A robot's hollow steel column ends in bare plate edges. This part finishes that end and takes a removable top plate.

- The column is 350 mm square outside, with 10 mm walls and corners of 22 mm radius. It is welded steel.
- In the middle of the front wall is a notch 172 mm wide, open at the top. Two roller hangers pass through it from the top plate. Their outer faces are 156 mm apart, and they reach from the front to 23 mm before the column's axis.
- A counterweight of 260 x 240 mm is lowered in from above, and may have to come out again.
- The top plate is 15 mm thick and carries 4.2 kN downward from the chains. It is held by M8 screws from above.
- Nothing may stand out past the walls, as bellows and covers lie close.
- 150 columns a year.

A 10 mm wall edge is too thin for an M8 thread, so the column gets a rim. I lay a 20 mm frame on the ends of the walls and weld it on, with the same 350 mm outline and 22 mm corners, so it ends flush.

The opening is 276 mm square. The counterweight goes through with 8 mm to spare on each side one way and 18 the other, and the rim stays 37 mm wide. At the front the frame is cut away over 172 mm, in line with the notch, so the ring is open there and the hangers have 8 mm on each side.

Sixteen M8 threads lie 150 mm from the axis, six along each side and four at the back, 60 mm apart. A 30 mm screw through the top plate finds 15 mm of thread. The load presses down on the rim, so the screws mostly just hold the plate in place.

S235, with the outline laser-cut. The threads' 6.8 mm core holes are too small to laser cleanly in 20 mm plate, so they are drilled, then tapped, in a jig.

The part in build123d (millimetres):

```python
"""Top frame."""

from build123d import *

def grid(xs, ys):
    return [(x, y) for x in xs for y in ys]


def both(*sizes):
    return [side * size for size in sizes for side in (-1, 1)]


def row(count, pitch, middle=0):
    return [middle + (k - (count - 1) / 2) * pitch for k in range(count)]


COLUMN, COLUMN_WALL, COLUMN_BEND = 350, 10, 12
WINDOW_CORNER = 10
NOTCH_HALF = 86
TOP_FRAME_THICK, TOP_FRAME_OPENING = 20, 276  # it lies on the walls' end, flush with them
TOP_SCREWS = grid(row(6, 60), both(150)) + grid([150], row(4, 60))
UP = (Align.CENTER, Align.CENTER, Align.MIN)


def at_level(points, z):
    return [(x, y, z) for x, y in points]


def bores(points, d, z0, z1):
    with Locations(*at_level(points, z0)):
        Cylinder(d / 2, z1 - z0, align=UP, mode=Mode.SUBTRACT)


with BuildPart() as frame:
    with BuildSketch():
        RectangleRounded(COLUMN, COLUMN, COLUMN_BEND + COLUMN_WALL)
        RectangleRounded(TOP_FRAME_OPENING, TOP_FRAME_OPENING, WINDOW_CORNER, mode=Mode.SUBTRACT)
        Rectangle(COLUMN, 2 * NOTCH_HALF, align=(Align.MAX, Align.CENTER), mode=Mode.SUBTRACT)
    extrude(amount=TOP_FRAME_THICK)
    bores(TOP_SCREWS, 8, 0, TOP_FRAME_THICK)

result = frame.part
```
